The lamp of a drain crawler shines through an opening 24 mm wide and 19.5 mm high in an aluminium nose. Design the clear pane that closes it.

It goes in from behind, into a recess 27 mm wide and 24.5 mm high with 3.2 mm corner radii. The recess ends in a flat ledge round the opening, centred on it. The lamp's board stands 3.5 mm behind that ledge, and its LEDs rise just under 1 mm from the board. They give off 1.6 W in all.

The pane sees water, silt and the odd knock from a stone. It must stay watertight and need not come out again. Quantity: 200 a year.

Stones rule out a brittle pane, so I choose clear polycarbonate, milled from 2 mm sheet. A laser would char and yellow the edge of polycarbonate this thick, and leave soot where the adhesive goes. There is no tool to pay for at 200 a year.

Of the 3.5 mm between ledge and board, the pane uses 2 mm and the LEDs up to 1 mm. At least 0.5 mm stays free, so the LEDs never touch the plastic.

The outline is 26.6 x 24.1 mm with 3.2 mm corners, which leaves 0.2 mm all round in the recess. The pane drops in without force and the adhesive has somewhere to go. It overlaps the ledge by 1.3 mm at the sides and 2.3 mm above and below. That continuous band is the bond and the seal, so the pane needs no holes or screws. Water pressure from outside pushes it off the ledge, so the bond has to carry that load.

The part in CadQuery (millimetres):

```python
"""Window. y is the height above the ground that the crawler stands on; the face at z = WINDOW_T goes on the ledge."""

import cadquery as cq

POCKET_R = 3.2
NOSE_W = 31
NOSE_Z = (33, 84)
NOSE_WALL = 2
WINDOW_T = 2
WINDOW_TOP = 59.5
WINDOW_PLAY = 0.2
ROOM_W, ROOM_Z = NOSE_W - 2 * NOSE_WALL, (NOSE_Z[0] + NOSE_WALL, NOSE_Z[1] - NOSE_WALL)


def panel(width, span, radius, thickness):
    """A rounded rectangle, centred in x, from span[0] to span[1] in y."""
    return (
        cq.Workplane("XY")
        .center(0, sum(span) / 2)
        .rect(width, span[1] - span[0])
        .extrude(thickness)
        .edges("|Z")
        .fillet(radius)
    )


result = panel(ROOM_W - 2 * WINDOW_PLAY, (ROOM_Z[0] + WINDOW_PLAY, WINDOW_TOP - WINDOW_PLAY), POCKET_R, WINDOW_T)
```
